Please close the hub of a toy drone with a cover that also keeps its four motors and its circuit board in place. Take the seam with the frame as zero height.

Below the seam the hub has a radius of 18.3 mm. Hollow arms 7.4 mm wide run along the diagonals to round pods 8.8 mm across at radius 32. In each pod a 6 mm can rises to +5.9, with a 2.2 mm bush 0.5 mm higher. It pulls up with 0.15 N and gets warm. Propeller hubs start at +7.2.

The board's top is at −4.8, carried on ribs at (±13, ±6.8) and (±6.8, ±13). A 5 mm lamp rises through the centre. Leads cross the seam at the front and rear and need an opening 2.9 mm wide, up to +1.4. Screws of 1.4 × 6 mm come up at radius 23.2 on the diagonals, heads seated at −2.9. We build 200,000 a year.

One PP moulding does all three jobs: lid, motor clamp and board clamp. Its 1 mm skin follows the outline of hub and arms. Over each can it forms a cap 0.9 mm thick that lies on the can's shoulder and takes the thrust. The cap's top is at +6.8, which leaves 0.4 mm under the propeller hub. A 2.6 mm hole clears the bush.

Eight crossed ribs hang from the roof and end on the board, each over one of the frame's supports, so the board is clamped and not bent. All features repeat every quarter turn, so an assembler can fit the cover any way round.

The screw bosses reach 1.1 mm below the seam. That gives the 6 mm screws about two diameters of full thread. Arched slots 1.2 mm wide let heat out, and notches in the skirt pass the leads. The mould parts at the seam.

CAD program (CadQuery, mm):

```python
"""Hub cover. The seam, zero height in the brief, lies at z = 21.3 here."""

import math
import cadquery as cq

WALL = 1.0
DRAFT = 1  # degrees, on outer walls
RIB_DRAFT = 0.6  # degrees, on ribs and in the caps' bores
LEAD_IN = 0.3
DECK = 21.3  # top of the frame's hub: the seam of the hub cover
QUARTERS = (0, 90, 180, 270)
DIAGONALS = (45, 135, 225, 315)
BELLY_Z = 5.5
COLLAR_R = 18.3
ARM_W = 7.4
ARM_BLEND = 5
MOTOR_R = 32
POD_R = 4.4
MOTOR_Z = 12.2
GROOVE_W, GROOVE_R = 2, 4.1  # way of the motor's leads up the pod
CHANNEL_W = 2.9
CLIP_GAP = 1.4
SCREW_R = 23.2
BOSS_D = 3.2
PILOT_D = 1.1
BOSS_Z = DECK - 1.1  # the cover's bosses reach into the arms, for two diameters of full thread
RIB_T = 1
RIB_OFFSET = 6.8
PEG_X = 13
COVER_TOP, COVER_ROUND = 26.2, 1.2
CROWN_R, CROWN_H = 16.8, 2.1
VENT_W, VENTS = 1.2, ((5.6, 44), (8.1, 52), (10.8, 54), (15.3, 38))  # radius, degrees
ARM_VENTS, ARM_VENT = (18.2, 20.3), (3.6, 1)
FLUTE_W, FLUTE_H, FLUTE_FROM, FLUTE_TO = 1.3, 0.25, 4, 14
CAP_T, CAP_ROUND, CAP_PLAY = 0.9, 1.5, 0.1
NOTCH_W, NOTCH_R, NOTCH_Z = 2.2, 2.3, 25.8
HOLDER_L, WEB_T = 2.4, 0.8  # crossed ribs that hold the board down
CAN_D = 6
CAN_L = 15
NOSE_D = 2.2
CAN_TOP = MOTOR_Z + CAN_L
LAMP_D = 5
CELL = (20, 22, 7)
PAD_SQUEEZED = 1.1
CELL_Z = BELLY_Z + WALL + PAD_SQUEEZED
BOARD_T = 0.8
BOARD_Z = CELL_Z + CELL[2] + PAD_SQUEEZED
BOARD_TOP = BOARD_Z + BOARD_T


def lean(height, angle=DRAFT):
    return height * math.tan(math.radians(angle))


def level(z):
    return cq.Workplane("XY", origin=(0, 0, z))


def turn(x, y, angle):
    """A point turned about the origin."""
    c, s = math.cos(math.radians(angle)), math.sin(math.radians(angle))
    return (x * c - y * s, x * s + y * c)


def turned(body, angles):
    """Copies of a body, turned about the z axis."""
    copies = [body.rotate((0, 0, 0), (0, 0, 1), angle) for angle in angles]
    ring = copies[0]
    for copy in copies[1:]:
        ring = ring.union(copy)
    return ring


def cone(r_low, r_high, height, x, z):
    return cq.Workplane(obj=cq.Solid.makeCone(r_low, r_high, height, cq.Vector(x, 0, z)))


def mirrored(x, y):
    return [(x, y), (-x, y), (-x, -y), (x, -y)]


HOLDERS = mirrored(PEG_X, RIB_OFFSET) + mirrored(RIB_OFFSET, PEG_X)


def pilot(depth, x, z):
    """The hole for a thread-forming screw that comes from below, with its lead-in."""
    hole = level(z).center(x, 0).circle(PILOT_D / 2).extrude(depth)
    return hole.union(cone(PILOT_D / 2 + 0.2, PILOT_D / 2, 0.2, x, z))


def star(inset, z, drawn_in=0):
    """Outline of the hub and its four arms, that far inside the skin and drawn in by the draft."""
    reach = (MOTOR_R if inset == 0 else MOTOR_R - GROOVE_R + 0.3) - drawn_in
    hub = COLLAR_R - inset - drawn_in
    half = ARM_W / 2 - inset - drawn_in
    blend = ARM_BLEND + inset + drawn_in
    # centre of the blend, its end on the hub and its middle
    y = half + blend
    x = math.sqrt((hub + blend) ** 2 - y**2)
    root_x, root_y = x * hub / (hub + blend), y * hub / (hub + blend)
    bend = (math.atan2(y, x) - 1.5 * math.pi) / 2
    mid_x, mid_y = x + blend * math.cos(bend), y + blend * math.sin(bend)

    outline = level(z).moveTo(*turn(root_x, -root_y, DIAGONALS[0]))
    for angle in DIAGONALS:
        outline = (
            outline.threePointArc(turn(mid_x, -mid_y, angle), turn(x, -half, angle))
            .lineTo(*turn(reach, -half, angle))
            .lineTo(*turn(reach, half, angle))
            .lineTo(*turn(x, half, angle))
            .threePointArc(turn(mid_x, mid_y, angle), turn(root_x, root_y, angle))
            .threePointArc(turn(hub, 0, angle + 45), turn(root_x, -root_y, angle + 90))
        )
    return outline.close().val()


def drafted_star(inset, height):
    """The star drawn up from the seam by height, narrowing as it goes."""
    outlines = [star(inset, DECK), star(inset, DECK + height, lean(height))]
    return cq.Workplane(obj=cq.Solid.makeLoft(outlines, True))


def crown(depth):
    """The low dome on the hub cover, that deep under its skin."""
    radius = (CROWN_R**2 + CROWN_H**2) / (2 * CROWN_H) - depth
    top, base = COVER_TOP + CROWN_H - depth, CROWN_R - depth
    edge = (base, top - radius + math.sqrt(radius**2 - base**2))
    middle = (base / 2, top - radius + math.sqrt(radius**2 - (base / 2) ** 2))
    return (
        cq.Workplane("XZ")
        .moveTo(0, top)
        .threePointArc(middle, edge)
        .lineTo(base, edge[1] - WALL / 2)
        .lineTo(0, edge[1] - WALL / 2)
        .close()
        .revolve(360, (0, 0), (0, 1))
    )


def cover_room():
    """The inside of the cover and of its four caps."""
    bore = CAN_D / 2 + CAP_PLAY
    can_room = (
        cone(bore + lean(CAN_TOP - DECK, RIB_DRAFT), bore, CAN_TOP - DECK, MOTOR_R, DECK)
        .union(cone(bore + LEAD_IN + 0.1, bore, LEAD_IN + 0.1, MOTOR_R, DECK))
        .union(
            level(DECK)
            .center(MOTOR_R - GROOVE_R + 1, 0)
            .box(2, GROOVE_W + 0.2, 2, centered=(True, True, False))
        )
    )
    # the leads pass under the skirt
    channel = (
        level(DECK)
        .center(COLLAR_R - WALL / 2, 0)
        .box(2 * WALL, CHANNEL_W, CLIP_GAP, centered=(True, True, False))
    )
    # tie each board holder to the skirt
    web_l, web_x = COLLAR_R - PEG_X, (COLLAR_R + PEG_X) / 2
    web_h = DECK + CLIP_GAP - COVER_TOP
    webs_x = level(COVER_TOP).pushPoints(mirrored(web_x, RIB_OFFSET)).rect(web_l, WEB_T).extrude(web_h, taper=RIB_DRAFT)
    webs_y = level(COVER_TOP).pushPoints(mirrored(RIB_OFFSET, web_x)).rect(WEB_T, web_l).extrude(web_h, taper=RIB_DRAFT)
    return (
        drafted_star(WALL, COVER_TOP - WALL - DECK)
        .union(crown(WALL))
        .union(turned(can_room, DIAGONALS))
        .union(turned(channel, QUARTERS))
        .cut(webs_x)
        .cut(webs_y)
    )


cap_top = CAN_TOP + CAP_T
cap = (
    cone(POD_R, POD_R - lean(cap_top - DECK), cap_top - DECK, MOTOR_R, DECK)
    .edges(">Z")
    .fillet(CAP_ROUND)
)
notch = (
    level(NOTCH_Z)
    .center(MOTOR_R + NOTCH_R, 0)
    .box(POD_R, NOTCH_W, POD_R, centered=(False, True, False))
)
for angle in (-90, 0, 90):
    cap = cap.cut(notch.rotate((MOTOR_R, 0, 0), (MOTOR_R, 0, 1), angle))

flutes = (
    level(COVER_TOP)
    .polarArray((FLUTE_FROM + FLUTE_TO) / 2, DIAGONALS[0], 360, 4)
    .slot2D(FLUTE_TO - FLUTE_FROM, FLUTE_W)
    .extrude(2 * CROWN_H)
    .cut(crown(FLUTE_H))
)

cover = (
    drafted_star(0, COVER_TOP - DECK)
    .edges(">Z")
    .filter(lambda e: math.hypot(e.Center().x, e.Center().y) < MOTOR_R - 1)
    .fillet(COVER_ROUND)
)
pods = level(DECK).polarArray(MOTOR_R, DIAGONALS[0], 360, 4).circle(POD_R - 0.5).extrude(POD_R + 2)
cover = (
    cover.cut(pods)
    .union(crown(0))
    .union(turned(cap, DIAGONALS))
    .cut(cover_room())
    .cut(flutes)
)

vent_z, vent_h = COVER_TOP - 2 * WALL, CROWN_H + 3 * WALL
vents = level(vent_z)
for radius, span in VENTS:
    inner, outer = radius - VENT_W / 2, radius + VENT_W / 2
    vents = (
        vents.moveTo(*turn(outer, 0, -span / 2))
        .threePointArc((outer, 0), turn(outer, 0, span / 2))
        .threePointArc(turn(radius, VENT_W / 2, span / 2), turn(inner, 0, span / 2))
        .threePointArc((inner, 0), turn(inner, 0, -span / 2))
        .threePointArc(turn(radius, -VENT_W / 2, -span / 2), turn(outer, 0, -span / 2))
        .close()
    )
cover = cover.cut(turned(vents.extrude(vent_h), QUARTERS))
for radius in ARM_VENTS:
    cover = cover.cut(
        level(vent_z).polarArray(radius, DIAGONALS[0], 360, 4).slot2D(*ARM_VENT, 90).extrude(vent_h)
    )
cover = cover.cut(level(vent_z).circle(LAMP_D / 2 + CAP_PLAY).extrude(vent_h))
cover = cover.cut(
    level(vent_z).polarArray(MOTOR_R, DIAGONALS[0], 360, 4).circle(NOSE_D / 2 + 0.2).extrude(vent_h)
)

# screw bosses
boss_h = COVER_TOP - WALL - BOSS_Z
boss = cone(BOSS_D / 2 - lean(boss_h), BOSS_D / 2, boss_h, SCREW_R, BOSS_Z)
cover = cover.union(turned(boss, DIAGONALS)).cut(turned(pilot(boss_h, SCREW_R, BOSS_Z), DIAGONALS))

# one over each rib of the frame, so that the cover fits all four ways round
holder_h = BOARD_TOP - COVER_TOP + 0.1
holders = (
    level(COVER_TOP - 0.1)
    .pushPoints(HOLDERS)
    .rect(HOLDER_L, RIB_T)
    .extrude(holder_h, taper=RIB_DRAFT)
    .union(
        level(COVER_TOP - 0.1)
        .pushPoints(HOLDERS)
        .rect(RIB_T, HOLDER_L)
        .extrude(holder_h, taper=RIB_DRAFT)
    )
)
cover = cover.union(holders)

result = cover
```
